This ornament on a small robot's crown throws a lamp's light forwards through a tinted pane and gives costumes of up to 5 g something to sit on; a child may tug it sideways with 5 N. The crown is curved and 1.1 mm thick, with two 1.78 mm holes 13.5 mm ahead of the neck's axis and 5.5 mm to either side, and the light comes up through a 2.6 mm hole 18.2 mm ahead and 4.5 mm to the left. It may stand up to 5 mm above the crown and must end behind the face's edge, 22.6 mm ahead of the axis; 50,000 are needed a year.

Light has to turn from upwards to forwards, so the crest is a hollow hood, open at the front. The room inside covers the lamp's hole, and its open end takes the tinted pane.

It is about 21 mm wide and 12 mm long and stands 2.7 mm above the crown. The front ends at 21.1 mm, 1.5 mm short of the face's edge. The top slopes down 6° to the rear and the sides lean in, so a costume slips on easily and the part leaves its mould. The wall is about 1 mm.

The underside follows the crown's own curve, which closes the joint to light and gives the glue a full seat. Two 1.7 mm pegs locate it and take the tug: 5 N over two pegs is 1.1 MPa in shear. Bending counts for more, as they hang from the hood's roof, 1.9 mm above the middle of the crown's wall: without any help from the glue it is 2.5 N × 1.9 mm / 0.48 mm³, or about 10 MPa, a quarter of ABS's strength of some 40 MPa.

Nothing here is highly loaded, so ABS serves, injection moulded for its clean surface. The gate is on the end of a peg, which disappears inside the head.

CAD program (CadQuery, mm):

```python
"""Crest. x runs forwards from the neck's axis and y to the left; z = 0 lies 76.3 below the crown at the crest's front."""

import math
import cadquery as cq

SKIN_DRAFT = 1.5
HEAD_SEAM = 62.2
HEAD = ((-10.8, 3, 1.6, 1.6, 2.6, 2.6), (-10.65, 6.5, 3.8, 3.6, 3, 3), (-10.2, 9.8, 6.1, 5.9, 3.2, 3.2), (-9, 13.2, 7.8, 7.6, 3.3, 3.3),
        (-7, 15.8, 9.3, 8.9, 3.4, 3.4), (-3.8, 18, 10.7, 10.1, 3.5, 3.5), (0, 19.7, 11.6, 11.1, 3.6, 3.6), (4.3, 21.2, 12.3, 12, 3.7, 3.7),
        (9, 22.5, 12.95, 12.9, 3.8, 3.8), (14, 23.6, 13.55, 13.6, 3.8, 3.8), (18, 24.2, 14.05, 14, 3.8, 3.8), (20.6, 24.3, 14.25, 14.1, 3.8, 3.8),
        (22.6, 24, 14.1, 13.8, 3.8, 3.8), (23.4, 23.8, 13.9, 13.6, 3.8, 3.8))
CREST_FRONT, CREST_Z, CREST_SLOPE, CREST_WALL, CREST_BLEND = 21.1, 76.4, 6, 1.05, 0.25
CREST = ((-1.5, 13.1, 11.2, 3.6), (-0.4, 12.6, 10.7, 3.5), (0.7, 12, 10.1, 3.3), (1.6, 11.4, 9.5, 3.1), (2.2, 10.7, 8.8, 2.8), (2.55, 9.7, 7.8, 2.4))
CREST_PEGS = ((13.5, 5.5), (13.5, -5.5))
CREST_PEG_D = 1.7


def arch(half, peak, n):
    """Half a superellipse in XY, from (half, 0) over (0, peak) to (-half, 0). n: 2 an ellipse, 5 nearly square. It leans in by the draft."""
    lean = math.tan(math.radians(SKIN_DRAFT)) * abs(peak)
    points = []
    for k in range(17):
        c, s = math.cos(k * math.pi / 16), math.sin(k * math.pi / 16)
        r = (abs(c) ** n + abs(s) ** n) ** (1 / n)
        u, v = c / r, s / r
        points.append(cq.Vector((half - lean * v) * u, peak * v, 0))
    ways = [cq.Vector(-lean, way * peak, 0).normalized() * (abs(peak) * math.pi / 16) for way in (1, -1)]
    return cq.Edge.makeSpline(points, tangents=ways, parameters=list(range(17)), scale=False)


def even(rows, count=24):
    """Rows at even steps, on curves that pass through the given ones and never overshoot them."""
    steps = [math.hypot(b[0] - a[0], max(abs(v - u) for u, v in zip(a[1:4], b[1:4]))) for a, b in zip(rows, rows[1:])]
    rates = [[(v - u) / h for u, v in zip(a, b)] for a, b, h in zip(rows, rows[1:], steps)]
    slopes = [rates[0], *([2 * p * q / (p + q) if p * q > 0 else 0 for p, q in zip(a, b)] for a, b in zip(rates, rates[1:])), rates[-1]]
    out = []
    for i in range(count):
        s, k = i * sum(steps) / (count - 1), 0
        while k < len(steps) - 1 and s > steps[k]:
            s, k = s - steps[k], k + 1
        t, h = s / steps[k], steps[k]
        out.append([(1 + 2 * t) * (1 - t) ** 2 * a + t * (1 - t) ** 2 * h * p + t * t * (3 - 2 * t) * b + t * t * (t - 1) * h * q for a, b, p, q in zip(rows[k], rows[k + 1], slopes[k], slopes[k + 1])])
    return out


def skin(rows):
    """A smooth solid through rows (place along x, half width, reach down, reach up, fullness below, above)."""
    sections = []
    for place, half, low, high, n_low, n_high in even(rows):
        section = cq.Wire.assembleEdges([arch(half, -low, n_low), arch(half, high, n_high)])
        plane = cq.Plane(origin=(place, 0, HEAD_SEAM), xDir=(0, 1, 0), normal=(1, 0, 0))
        sections.append(section.moved(plane.location))
    return cq.Workplane(obj=cq.Solid.makeLoft(sections))


def crest_skin(wall=0.0):
    """The crest's hood, or the room in it, running on past its front."""
    sections = []
    for high, length, half, corner in CREST:
        share = (high - CREST[0][0]) / (CREST[-1][0] - CREST[0][0])
        inward = wall * (1.2 - 0.8 * share)
        reach = length + 3 - inward
        section = (
            cq.Sketch()
            .push([(3 - reach / 2, 0)])
            .rect(reach, 2 * (half - inward))
            .reset()
            .vertices("<X")
            .fillet(corner - inward)
            .reset()
        )
        outline = section.val().Faces()[0].outerWire()
        sections.append(outline.moved(cq.Location((0, 0, high - wall * share))))
    place = cq.Location((CREST_FRONT, 0, CREST_Z), (0, 1, 0), -CREST_SLOPE)
    return cq.Workplane(obj=cq.Solid.makeLoft(sections).moved(place))


beyond = cq.Workplane("YZ", origin=(CREST_FRONT, 0, CREST_Z)).rect(40, 40).extrude(10)
pegs = cq.Workplane("XY", origin=(0, 0, 74.4)).pushPoints(CREST_PEGS).circle(CREST_PEG_D / 2).extrude(77.6 - 74.4)

crest = crest_skin().cut(crest_skin(CREST_WALL)).cut(beyond)
crest = crest.faces(">X").edges().sort(lambda e: e.Center().z)[2:].fillet(CREST_BLEND)
crest = crest.cut(skin(HEAD)).union(pegs)

result = crest
```
